A short connector carries the crossbeam's load into the side of a bench's leg arch. The arch is a 76.2 mm round tube, level at this point; measured from its axis, the connector ends square at 65 mm against an 8 mm thick upright flange. The crossbeam on the flange's other side is 76.2 mm square tube on the same axis. The joint passes up to 1,540 N downward, 205 N·m of twist about the beam's axis and 270 N·m of bending. There are two per bench, so 1,000 a year, used indoors.

Continuing the beam's own section keeps the load path straight, so this is 76.2 mm square mild steel tube with a 3 mm wall. Stress is no issue: 270,000 / 19,800 mm³ = 14 MPa in bending.

The fit on the arch is the real question, since the square tube is exactly as wide as the round one. The two side walls get a milled saddle that follows the arch. The top and bottom walls would run out to thin slivers over its crown, so they stop square, 15 mm from its axis. There the round tube passes within 0.1 mm of their inner faces, which leaves a close joint with the wall's full 3 mm edge to weld against.

The other end is sawn square for the flange. The part is welded into the side frame and powder coated with it.

The part in CadQuery (millimetres):

```python
"""Stub. Along Y from the arch's axis."""

import cadquery as cq

FRAME_Y = 350
WALL = 3
ARCH_D = 76.2
TUBE_R = 6
BEAM, BEAM_L, STUB_END = 76.2, 538, 15
FLANGE_T = 8
STUB_L = FRAME_Y - BEAM_L / 2 - 2 * FLANGE_T


def box_section(w, h, length, wall=WALL, r=TUBE_R):
    plane = cq.Workplane("ZX", origin=(0, STUB_END, 0))
    outer = plane.rect(w, h).extrude(length).edges("|Y").fillet(r)
    inner = (
        plane.rect(w - 2 * wall, h - 2 * wall)
        .extrude(length)
        .edges("|Y")
        .fillet(r - wall)
    )
    return outer.cut(inner)


arch = cq.Workplane("YZ").circle(ARCH_D / 2).extrude(BEAM, both=True)
stub = box_section(BEAM, BEAM, STUB_L - STUB_END).cut(arch)

result = stub
```
